A microscope's mirror turns about an upright stud on the iron base. This part is the stud's bearing. Take the base's top face as datum.

- The base is 10.5 mm thick here, with an M8 x 1 thread right through.
- The stud's shaft is 4.95 mm across. Its 6 mm shoulder must rest and turn 5 mm above the datum.
- From below, a coil spring (6.5 mm outside, 5.3 mm inside) pushes against this part, level with the base's lower face there, with about 9 N.
- The mirror's centre stands 37 mm above the shoulder; it should wobble no more than 0.2 mm.
- It must stay put when the mirror is turned.
- Splashes and wiping.

Yearly need: 1,500.

Wobble is a matter of bearing length. If the bore runs through the whole part, from the shoulder to the base's lower face, it is 15.5 mm long. The stud leans about the bore's middle, 37 + 15.5 / 2 = 44.75 mm below the mirror's centre. With 0.05 mm of play that gives 0.05 / 15.5 x 44.75 = 0.14 mm at the mirror, to either side of upright. That is 0.29 mm in all, so the part as drawn misses the 0.2 mm. The bore must be reamed to 4.97 mm: 0.02 mm of play gives 2 x 0.02 / 15.5 x 44.75 = 0.12 mm in all.

So the socket is a threaded bush: a 9.5 mm head 5 mm high, and an M8 x 1 end 10.5 mm long, bored right through, 5 mm as drawn and 4.97 mm once corrected. It is turned from C360 brass in one chucking and nickel plated. Brass makes a good plain bearing and stands the splashes.

A relief groove under the head lets it seat flat on the base, and leaves 0.8 mm of wall round the bore. The thread's end is chamfered down to a 6.6 mm face, just enough for the whole 6.5 mm spring. Thread lock holds the socket when the mirror is turned.

CAD program (FreeCAD, mm):

```python
"""Swivel socket."""

import FreeCAD as App
import Part
from FreeCAD import Vector

PITCH = {2.5: 0.45, 3: 0.5, 4: 0.7, 6: 1, 8: 1, 12: 1}  # M8 and M12 are fine threads
BREAK = 0.3  # chamfer of small turned edges
BOSS_T = 10.5
SOCKET_D = 9.5
SOCKET_H = 5
SOCKET_M = 8
SOCKET_L = BOSS_T
SWIVEL_D = 5


def relief(m):
    """Diameter and width of the groove between a male thread and its shoulder."""
    return round(m - 1.4 * PITCH[m], 1), max(round(1.6 * PITCH[m], 1), 1)


def threaded_end(m, z, length):
    """A male thread down from a shoulder at z."""
    d, w = relief(m)
    c = (m - d) / 2
    neck = Part.makeCylinder(d / 2, w, Vector(0, 0, z - w))
    thread = Part.makeCylinder(m / 2, length - w - c, Vector(0, 0, z - length + c))
    tip = Part.makeCone(d / 2, m / 2, c, Vector(0, 0, z - length))
    return neck.multiFuse([thread, tip])


socket = Part.makeCylinder(SOCKET_D / 2, SOCKET_H - BREAK)
rim = Part.makeCone(SOCKET_D / 2, SOCKET_D / 2 - BREAK, BREAK, Vector(0, 0, SOCKET_H - BREAK))
socket = socket.multiFuse([rim, threaded_end(SOCKET_M, 0, SOCKET_L)])
hole = Part.makeCylinder(SWIVEL_D / 2, SOCKET_L + SOCKET_H + 2, Vector(0, 0, -SOCKET_L - 1))
socket = socket.cut(hole).removeSplitter()

result = socket
Part.show(result)
```
